Below the lower bearing of a drone motor, a locknut pulls the shaft tight with about 9 kN, but its lock washer is only 26 mm across, while the bearing's inner ring is bored 25 mm and has a face out to about 32 mm; this part goes between the two. Measured down from the bearing's face, the shaft's M20 x 1 thread begins at 2 mm and ends at 16; the washer takes 1 mm and the nut 6 mm of it, and the housing is open to 47 mm all round. The shaft turns at up to 4,800 rpm, and 20 parts are needed a year.

Without this ring the washer would reach only 0.5 mm past the bearing's bore, and so end on its rounded corner, which takes up at least 0.6 mm. The ring has to carry the force outward, so it needs thickness and a hard-wearing face. I turn it from 42CrMo4, 31 mm outside and 6 mm thick.

The bore is 20.5 mm and slides over the thread. One outer edge has a 0.5 mm chamfer, which leaves a face 30 mm across. The inner ring's flat starts at 26.2 mm or a little more, so that is at most about 168 mm² of contact, and 9 kN presses with 54 MPa or somewhat more.

The thickness also places the nut. Ring, washer and nut together take 13 mm, so the nut runs wholly on thread and 3 mm of the shaft still shows below it. Turning gives faces true enough here, since this ring doesn't set the bearings' distance. It is blackened against rust.

The model, in build123d:

```python
"""Thrust ring. The washer's side is z = 0; the chamfered side, z = 6, lies on the bearing's face, from which the brief measures down."""

from build123d import *

EDGE_BREAK = 0.5
SHAFT_THREAD = 20
THRUST_RING_D = 31
THRUST_RING_T = 6


def drill(bores):
    """Drilled and tapped holes in the open part."""
    bores = list(bores)
    for cuts in ([(bore, bore.d, bore.depth) for bore in bores], [(bore, bore.thread, bore.thread_depth) for bore in bores if bore.thread]):
        if cuts:
            add([Solid.make_cylinder(d / 2, depth, Plane(bore.at, z_dir=bore.along)) for bore, d, depth in cuts], mode=Mode.SUBTRACT)


def broken(points, corners):
    """The profile with a chamfer at each of the numbered corners."""
    out = []
    for k, point in enumerate(points):
        here = Vector(point)
        sides = (Vector(points[k - 1]), Vector(points[(k + 1) % len(points)]))
        out += [tuple(here + (side - here).normalized() * EDGE_BREAK)[:2] for side in sides] if k in corners else [point]
    return out


THRUST_RING_PROFILE = broken([(SHAFT_THREAD / 2 + 0.25, 0), (THRUST_RING_D / 2, 0), (THRUST_RING_D / 2, THRUST_RING_T),
                              (SHAFT_THREAD / 2 + 0.25, THRUST_RING_T)], (2,))
profile = THRUST_RING_PROFILE
bores = ()

with BuildPart() as part:
    with BuildSketch(Plane.XZ):
        Polygon(*profile, align=None)
    revolve(axis=Axis.Z)
    drill(bores)

result = part.part
```
